A crawler's camera head turns endlessly about a fixed neck. A small motor in the head drives a pinion round a gear that stands still on the neck; that gear is wanted here, 300 a year.

Distances run forward from the neck's shoulder, which stops the gear and is 17 mm across with a 0.2 mm chamfer:
- Pinion: brass, module 0.5, 18 teeth, thinned by 0.05 mm, 20 degree pressure angle, from 0 to 4 mm. Its axis circles at 20 mm radius.
- Seat: 15.94 mm, 5 mm long, with a tolerance ring from 0.5 to 3.5 mm that grips a 16 mm bore. It must slip at 1.4 N m when the head is knocked.
- Room: 34 mm across, from -0.7 to 5 mm.
- The gear is pushed on from the front, over the ring.
- Output speed 45 degrees a second, in dry gas, with little play so that the picture stays steady.

The centre distance and the pinion leave one tooth count: 2 × 20 / 0.5 - 18 = 62. That gives a ratio of 3.44 and a tip diameter of 32 mm, 1 mm clear of the room all round.

The gear is 4 mm wide, like the pinion, and covers the 3 mm tolerance ring with half a millimetre to spare at each side. The slip torque caps the load: 1.4 / 0.0155 = 90 N on the teeth, and 90 / (4 × 0.5 × 0.42) gives about 107 MPa at the root. Tempered 420 carries that easily. It also gives the ring a hard bore to slip in and pairs well with the brass pinion.

The bore is plain, with no key, since a key would defeat the slip. Its rear edge has a chamfer, because that edge goes over the sprung ring first. A 0.3 mm chamfer at 45 degrees would open the bore to 16.6 mm, just where the flat of the shoulder ends, and the gear would have no face to stop on. So the chamfer is 0.15 mm deep and 0.3 mm long: it opens the bore to 16.3 mm and leaves a land 0.15 mm wide. The blank is turned and bored, then hobbed with the teeth thinned by 0.05 mm. With the pinion's own 0.05 mm that makes 0.1 mm of backlash, which at 15.5 mm radius is 0.37 degrees of play at the head.

The part in build123d (millimetres):

```python
"""Roll gear."""

from functools import cache
from math import acos, copysign, cos, degrees, pi, radians, sin, tan
from build123d import *

PRESSURE_ANGLE = 20
ROLL_MODULE = 0.5
ROLL_TEETH = (18, 62)
ROLL_GEAR_SEAT = 16
FINE_BACKLASH = 0.05
HEAD_GEAR_W = 4
LEAD_DEPTH, LEAD_LENGTH = 0.15, 0.3  # the bore's lead-in; it leaves a land on the neck's shoulder, whose flat ends at 16.6 mm
AXES = {"x": Vector(1, 0, 0), "y": Vector(0, 1, 0), "z": Vector(0, 0, 1)}
ORIGIN = ((0, 0),)
DOWN = (Align.CENTER, Align.CENTER, Align.MAX)


def polar(r, angle, centre=(0, 0)):
    return centre[0] + r * cos(radians(angle)), centre[1] + r * sin(radians(angle))


def plane(axis, at):
    """The sketch plane square to an axis; it is drawn in (y, z), (x, z) or (x, y)."""
    return {"x": Plane.YZ.offset(at), "y": Plane.XZ.offset(-at), "z": Plane.XY.offset(at)}[axis]


def seats(axis, at, out, spots=ORIGIN):
    """Places on a face, with z along the axis (out > 0) or against it."""
    face = plane(axis, at)
    return [Plane(face.from_local_coords(spot), face.x_dir, AXES[axis] * copysign(1, out)).location for spot in spots]


def pad(axis, start, end, *sketches, mode=Mode.ADD):
    for sketch in sketches:
        extrude(plane(axis, start) * sketch, amount=abs(end - start), dir=AXES[axis] * copysign(1, end - start), mode=mode)


def bore(axis, start, end, d, spots=ORIGIN, lead=0):
    """Holes from the face at start, with a 45 degree lead-in."""
    with Locations(*seats(axis, start, start - end, spots)):
        Cylinder(d / 2, abs(end - start), align=DOWN, mode=Mode.SUBTRACT)
        if lead:
            Cone(d / 2, d / 2 + lead, lead, align=DOWN, mode=Mode.SUBTRACT)


def flank(module, teeth, backlash, shift=0, heights=()):
    """Points (radius, half tooth angle) up an involute flank, from root to tip or at these heights in modules; shift is in mm."""
    pitch_r, thickness = module * teeth / 2, pi * module / 2 - backlash + 2 * shift * tan(radians(PRESSURE_ANGLE))
    base, root, tip = pitch_r * cos(radians(PRESSURE_ANGLE)), pitch_r - 1.25 * module, pitch_r + module
    involute = lambda r: tan(acos(min(base / r, 1))) - acos(min(base / r, 1))
    half = lambda r: degrees(thickness / (2 * pitch_r) + involute(pitch_r) - involute(r))
    radii = [pitch_r + shift + height * module for height in heights] or ([root, base] if base > root + 0.05 else [root]) + [pitch_r, tip]
    return [(r, half(r)) for r in radii]


@cache
def gear_outline(module, teeth, backlash):
    """An involute gear with a tooth on +x."""
    points = flank(module, teeth, backlash)
    with BuildSketch() as sketch:
        with BuildLine():
            for k in range(teeth):
                rising, falling = ([polar(r, 360 * k / teeth + s * a) for r, a in points] for s in (-1, 1))
                for side in (rising, falling):
                    ThreePointArc(*side[-3:])
                    if len(side) > 3:
                        Line(*side[:2])
                Line(rising[-1], falling[-1])
                Line(falling[0], polar(points[0][0], 360 * (k + 1) / teeth - points[0][1]))
        make_face()
    return sketch.sketch


def output_gear(module, teeth, seat):
    with BuildPart() as gear:
        pad("z", 0, HEAD_GEAR_W, gear_outline(module, teeth, FINE_BACKLASH))
        bore("z", 0, HEAD_GEAR_W, seat)
        with Locations(*seats("z", 0, -1)):
            Cone(seat / 2, seat / 2 + LEAD_DEPTH, LEAD_LENGTH, align=DOWN, mode=Mode.SUBTRACT)
    return gear.part


@cache
def make_roll_gear():
    return output_gear(ROLL_MODULE, ROLL_TEETH[1], ROLL_GEAR_SEAT)


result = make_roll_gear()
```
